Design a piston for an 80 mm bore with a 50 mm rod, used in two cylinders of each rock breaker, 80 a year.

The rod's end is square, with a 2.5 mm lead-in and an M20 thread. An M20x70 socket screw, head 30 across and 20 high, on a 37 x 3 washer, pulls the piston onto it with 170 kN. The cylinder's floor is flat, and nothing may stand out to meet it before the piston does. The base port is 14 wide, centred 14 from the floor, and must stay open when the piston rests there.

Seals: a double-acting seal 80 x 66 x 14, two guide strips 1.5 x 9.7, and an O-ring of 3 mm cord on the rod.

The rod is pushed with 80 kN and pulled with up to 77 kN. The piston lands on the floor with 49 kN.

The base port shapes this piston. It ends 21 mm from the floor, so a stub of 52 diameter and 25 length lands there and keeps the full body off the port. The stub's face takes 49 kN at about 59 MPa.

I turn it from ductile iron. The body is 50 long and 79.4 across, so it never touches the barrel. The guide strips do, one on each side of the seal, as far apart as the body allows.

The rod sits in a socket 22 deep, which centres it, with the O-ring groove near the mouth. From the other side the screw's head and washer sink into a 38 mm pocket, 24 deep, and end 1 mm below the face. Between the two, 29 mm of solid iron takes the clamping. Under the washer 170 kN makes 245 MPa, which a 500 grade, yielding at 320, bears.

The model, in CadQuery:

```python
"""Piston small."""

import cadquery as cq

EDGE = 1
BORE, ROD = 80, 50
PISTON_L, PISTON_STUB, PISTON_STUB_D, PISTON_SOCKET, PISTON_PLAY, PISTON_SEAL = 75, 25, 52, 22, 0.6, (7, 14)
GUIDE_RING = (1.5, 10)
GUIDE_RINGS = (29, 61)
PISTON_O_RING = (2.4, 4, 65)
PISTON_SINK = 24
PISTON_SINK_D = 38
PISTON_HOLE = 22

PISTON_GROOVE = (PISTON_STUB + PISTON_L - PISTON_SEAL[1]) / 2
PISTON_GROOVES = [(*PISTON_SEAL, PISTON_GROOVE), *((*GUIDE_RING, z) for z in GUIDE_RINGS)]

r, stub, socket = (BORE - PISTON_PLAY) / 2, PISTON_STUB_D / 2, PISTON_L - PISTON_SOCKET
rod, hole, sink = ROD / 2, PISTON_HOLE / 2, PISTON_SINK_D / 2
piston = (
    cq.Workplane("XZ")
    .polyline([(sink, 0), (stub - EDGE, 0), (stub, EDGE), (stub, PISTON_STUB), (r - EDGE, PISTON_STUB), (r, PISTON_STUB + EDGE), (r, PISTON_L - EDGE), (r - EDGE, PISTON_L),
               (rod + EDGE, PISTON_L), (rod, PISTON_L - EDGE), (rod, socket), (hole, socket), (hole, PISTON_SINK), (sink, PISTON_SINK)])
    .close()
    .revolve(360, (0, 0, 0), (0, 1, 0))
)
for depth, width, z in PISTON_GROOVES:
    piston = piston.cut(cq.Workplane("XY", origin=(0, 0, z)).circle(BORE / 2).circle(BORE / 2 - depth).extrude(width))
depth, width, z = PISTON_O_RING
piston = piston.cut(cq.Workplane("XY", origin=(0, 0, z)).circle(rod + depth).extrude(width))

result = piston
```
